- Keeps a nose wheel central between two fork plates; one on each side of the hub.
- Fork plates: inner faces 73 mm apart.
- Hub: 50 mm wide, centred, with its bearings flush with both ends.
- Axle: 17 mm, fixed, 72.9 mm long and central between the plates.
- Bearing inner ring: 17 mm bore, about 22.8 mm outside. The outer ring turns and must not be touched.
- An M8 screw at each end clamps plates, spacers, inner rings and the 30 mm tube between the rings together; allow 10 kN.
- Wet runway use.
- 12 a year.

Length follows from the gap: (73 - 50)/2 = 11.5 mm. The bore is 17.2 mm, so the spacer slides over the axle.

That leaves the outside diameter. At 22 mm it stays within the inner ring and clear of the turning one. With 0.3 mm chamfers the end face is 17.8 to 21.4 mm across, or 111 mm². The clamp then gives 10,000/111 = 90 MPa, well under the yield of 6061-T6, so steel isn't needed.

It is turned from bar and parted off, and the second end is faced in another chucking. Square, parallel ends matter more than the diameter here, because they line up the inner rings. The length matters too: the stack is only 0.1 mm longer than the axle, and each inner ring may be 0.12 mm narrow. With two such rings the plates would land on the axle and leave the spacers 0.14 mm loose. So measure the rings and their tube together, and face the second end to half of what they leave of 73 mm, +0.02/0. Both ends are alike, so it can't be fitted the wrong way round.

The model, in OpenSCAD:

```openscad
// Axle spacer.

$fn = 96;

HUB_W = 50;
AXLE_D = 17;
SPACER_D = 22;
FORK_W = 73;

// A turned ring, chamfered by edge at all four corners.
module ring(bore, outside, z0, z1, edge) {
    ri = bore / 2;
    ro = outside / 2;
    rotate_extrude()
        polygon([
            [ri, z0 + edge], [ri + edge, z0],
            [ro - edge, z0], [ro, z0 + edge],
            [ro, z1 - edge], [ro - edge, z1],
            [ri + edge, z1], [ri, z1 - edge]
        ]);
}

bore_d = AXLE_D + 0.2;
outside = SPACER_D;
length = (FORK_W - HUB_W) / 2;

ring(bore_d, outside, 0, length, 0.3);
```
